A strap magazine stands on two uprights; this is the one nearer the dial. An air cylinder is already fixed to the other upright, 100 mm away, and runs straight through this one's place.

Datum: the base plate's top face, below the magazine bed's centreline; x across, y up.
- Bed: 54 wide, underside at y 138.5, held by two M6 screws from above at x -21 and 21, which reach 9 mm in.
- Base plate: two M6 screws from below at x -60 and -40, reaching 11 mm in.
- Cylinder: axis at x 0, y 106.5, barrel 26.5 across, caps 30 across at both ends.

It carries 40 N of bed and straps. If a strap jams, up to 82 N pushes at the top along the cylinder. We build twelve machines a year with one of these in each.

The cylinder settles the shape. Its caps are larger than its barrel, so a closed hole would have to clear 30 mm and be threaded over the end. I leave the slot open at the side instead: 29 mm wide with a round end on the cylinder's axis. The strut then slides on sideways.

The rest is a flat outline, so it is laser-cut from 12.7 mm 6061 plate, drilled in a jig and anodised. The foot is 40 wide, round the base screws at x -50. From there the plate leans over to a 54 mm head under the bed. Both ends take M6 threads in the plate's edge.

The narrowest place is the 12.5 mm left beside the slot. A jam gives 82 × 32 / (12.5 × 12.7² / 6), about 8 MPa there, and 82 × 138.5 / (40 × 12.7² / 6), about 11 MPa, at the foot. Above the slot 17.5 mm remain, enough for the 12.5 mm deep screw holes.

The part in CadQuery (millimetres):

```python
"""Inner strut."""

import cadquery as cq


def both(v):
    return (-v, v)


IN3_8 = 9.53
IN1_2 = 12.7
PITCH = {3: 0.5, 4: 0.7, 5: 0.8, 6: 1, 8: 1.25, 10: 1.5, 12: 1.75, 16: 2, 20: 2.5}  # ISO 261, coarse
Z_TABLE = 750
INDEXER_H = 135
DIAL_T = 25
Z_DIAL = Z_TABLE + INDEXER_H + DIAL_T
STRAP_T = 3
NEST_FLOOR = 5
Z_STRAP = Z_DIAL + NEST_FLOOR
ROUND = {  # bore: barrel, cap diameter, cap length, nose, nose length, rod, rod's stand-out, thread length, length less stroke
    16: (17.3, 20, 12, 16, 17, 6, 22, 16, 52),
    25: (26.5, 30, 17, 22, 22, 10, 28, 22, 64),
}
BED_W = 54
BED_T = 21
Z_STRAP_WAY = Z_STRAP + 0.5  # a strap steps down into the nest
Z_BED = Z_STRAP_WAY + STRAP_T + 0.5  # the gate lets one strap pass
STRUT_LEAN = 50
STRUT_FOOT = 40
STRUT_NECK = 50
MAGAZINE_SCREW = 21
Z_PUSHER = 866


def blind(face, points, m, reach):
    """Tapped blind holes for screws that go in by reach, with room for the tap's lead.
    A tapped hole is drawn at its thread's size."""
    return face.pushPoints(points).circle(m / 2).extrude(-(reach + 3.5 * PITCH[m]))


STRUT_SCREWS = [-STRUT_LEAN + y for y in both(10)]
STRUT_H = Z_BED - BED_T - Z_TABLE - IN3_8

w, neck, axis = BED_W / 2, STRUT_H - STRUT_NECK, Z_PUSHER - Z_TABLE - IN3_8
left, right = [x - STRUT_LEAN for x in both(STRUT_FOOT / 2)]
slot_d = ROUND[25][0] + 2.5

foot = cq.Workplane("XZ")
top = cq.Workplane("ZX", origin=(0, STRUT_H, 0))

strut = (
    cq.Workplane("XY")
    .polyline([(left, 0), (right, 0), (right, 20), (w, neck - 5), (w, STRUT_H), (-w, STRUT_H), (-w, neck), (left, 20)])
    .close()
    .extrude(IN1_2)
    .cut(cq.Workplane("XY").center(w, axis).slot2D(2 * w + slot_d, slot_d).extrude(IN1_2))
    .cut(blind(foot, [(x, IN1_2 / 2) for x in STRUT_SCREWS], 6, 11))
    .cut(blind(top, [(IN1_2 / 2, x) for x in both(MAGAZINE_SCREW)], 6, 9))
)

result = strut
```
